- The front half of the cover round a robot's running gear; it meets shoes and chair legs.
- Datum: the floor under the drive axle's middle; y rearward, z up, in mm.
- Above: a cover's rim at z 138, 382 wide, front at y −220. Behind: the other half, at y 0.
- Fixing: M4 threads in a shelf whose underside is at z 80, at (±163, −104) and (0, −180).
- Tyres: 165 across, x 129 to 171 each side, axle at y 0.
- Casters: swivels at (±84, −151), 60 wheels 21 wide, 18 trail, turning fully; each swivel tips up to 8 forward and 11 rearward, taken at the wheel's axle.
- Floor sensors look down at (±141, −169) and need a 22 wide view.
- 10 mm sills and 1:12 ramps pass below.
- Between the tyres lies the chassis floor, 248 wide and forward to y −92, its underside at z 30. The battery comes out down through it, past a lid 3 thick.
- The battery is inside, so a V0 plastic is needed.
- 1,000 a year.

A double-curved shell that gets kicked suits moulded ABS, here a V0 grade with 3 mm walls.

The wall runs from z 138 down to z 28, which clears the sill by 18 mm. It leans in by 6 mm over that height, about 3°, so the moulding leaves the tool easily. The lower edge is rounded 16 mm.

A turning caster sweeps √(48² + 10.3²) = 49 mm from its swivel. The openings in the underside are therefore 102 mm wide, and they run 8 mm further forward and 44 mm further rearward, which covers the tipping both ways. Each opens on into a 22 mm slot for the floor sensor's view. The wheel opening reaches x 175, 4 mm outside the tyre. The middle of the underside is open too, 266 mm wide and forward to y −162, because the chassis floor lies at that height and the battery comes out there. The floor ends at y −92; ahead of it the opening takes away the 66 mm strip between the casters' openings, which would hang by its front end alone.

The shelf lies some 50 mm above the underside, so three hollow bosses rise to it. Each has a 3 mm seat at the top for its M4 screw, put in from below. Hollow bosses keep the wall even; solid ones would sink.

CAD program (CadQuery, mm):

```python
"""Front skirt."""

import math
import cadquery as cq

WALL = 3
SEAM = 0.4
CORNER = WALL / 2
FULL = 0.73  # fullness of the corners in plan; 0.55 is a circle
BASE_HALF, BASE_END, BASE_FLAT = 191, 220, 60
SKIRT_FOOT, SKIRT_TOP, SKIRT_TAPER, SKIRT_ROUND = 28, 138, 6, 16
WHEEL_D = 165
SHELF_Z = 80
CASTER_X = 84
CASTER_Y = 151
CASTER_D = 60
CASTER_TRAIL = 18
CASTER_ROOM = 102
PIVOT_Z = 140
DROOP = 4
SKIRT_BOSSES = [(-163, -104), (0, -180), (163, -104)]
CLIFF_X = 141
CLIFF_Y = 169
CLIFF_BEAM = 22
SIDES = (1, -1)  # left, right
CLEAR = {3: 3.4, 4: 4.5, 5: 5.5, 6: 6.6}


def sin(degrees):
    return math.sin(math.radians(degrees))


def tan(degrees):
    return math.tan(math.radians(degrees))


def taper(d, length, draft=1.0):
    """A boss or core pin, d across at its tip and wider toward its root."""
    return cq.Solid.makeCone(d / 2, d / 2 + length * tan(draft), length, dir=cq.Vector(0, 0, -1))


def base_plan(z, inset):
    """A level section with full corners."""
    half, end, flat = BASE_HALF - inset, BASE_END - inset, BASE_FLAT
    x = flat + (half - flat) * FULL
    y = flat + (end - flat) * FULL
    return (
        cq.Workplane("XY", origin=(0, 0, z))
        .moveTo(flat, -end)
        .bezier([(x, -end), (half, -y), (half, -flat)], includeCurrent=True)
        .lineTo(half, flat)
        .bezier([(half, y), (x, end), (flat, end)], includeCurrent=True)
        .lineTo(-flat, end)
        .bezier([(-x, end), (-half, y), (-half, flat)], includeCurrent=True)
        .lineTo(-half, -flat)
        .bezier([(-half, -y), (-x, -end), (-flat, -end)], includeCurrent=True)
        .close()
    )


def skirt_body(t):
    slope = SKIRT_TAPER / (SKIRT_TOP - SKIRT_FOOT)
    sections = [base_plan(z, t + (SKIRT_TOP - z) * slope).val() for z in (SKIRT_FOOT + t, SKIRT_TOP + t)]
    body = cq.Workplane(obj=cq.Solid.makeLoft(sections, True))
    return body.faces("<Z").edges().fillet(SKIRT_ROUND - t)


def skirt_wells(t):
    """The hollow bosses on which a skirt half hangs under the chassis."""
    well = taper(15 - 2 * t * 0.85, SHELF_Z - SKIRT_FOOT - 1.5 + t / 4, 2)
    return cq.Workplane("XY", origin=(0, 0, SHELF_Z - t)).pushPoints(SKIRT_BOSSES).eachpoint(well)


def around_bosses(reach, low, high):
    """Selects the edges that lie wholly within reach of a boss's axis, between two heights."""
    a, b, c = [
        cq.selectors.BoxSelector((x - reach, y - reach, low), (x + reach, y + reach, high), boundingbox=True)
        for x, y in SKIRT_BOSSES
    ]
    return a + b + c


part = skirt_body(0).cut(skirt_body(WALL))

# the underside is open for the chassis floor and the wheels
part = part.cut(base_plan(SKIRT_FOOT - 1, 58).extrude(6))
part = part.cut(cq.Workplane("XY").box(350, WHEEL_D, SKIRT_FOOT + 10, centered=(True, True, False)))
swing = (PIVOT_Z - CASTER_D / 2) * sin(DROOP)  # a front caster swings forward as it rises
for side in SIDES:
    caster = (
        cq.Workplane("XY")
        .center(side * CASTER_X, -(CASTER_Y - CASTER_TRAIL))
        .slot2D(2 * (CASTER_TRAIL + swing) + CASTER_ROOM, CASTER_ROOM, 90)
        .extrude(SKIRT_FOOT + 20)
    )
    dx, dy = side * (CLIFF_X - CASTER_X), CASTER_Y - CLIFF_Y
    beam = (  # the floor sensor's beam
        cq.Workplane("XY")
        .center(side * CASTER_X, -CASTER_Y)
        .slot2D(2 * math.hypot(dx, dy) + CLIFF_BEAM, CLIFF_BEAM, math.degrees(math.atan2(dy, dx)))
        .extrude(SKIRT_FOOT + 20)
    )
    part = part.cut(caster).cut(beam)

part = part.union(skirt_wells(0))
part = part.edges(around_bosses(12, SKIRT_FOOT + 2, SKIRT_FOOT + 8)).fillet(CORNER)
part = part.cut(skirt_wells(WALL))
part = part.edges(around_bosses(8.5, SKIRT_FOOT - 1, SKIRT_FOOT + 2.5)).fillet(CORNER + WALL)
part = part.cut(
    cq.Workplane("XY", origin=(0, 0, SKIRT_FOOT)).pushPoints(SKIRT_BOSSES).circle(CLEAR[4] / 2).extrude(SHELF_Z)
)
part = part.intersect(
    cq.Workplane("XY", origin=(0, -300, 0)).box(600, 300 - SEAM / 2, 300, centered=(True, False, False))
)

result = part
```
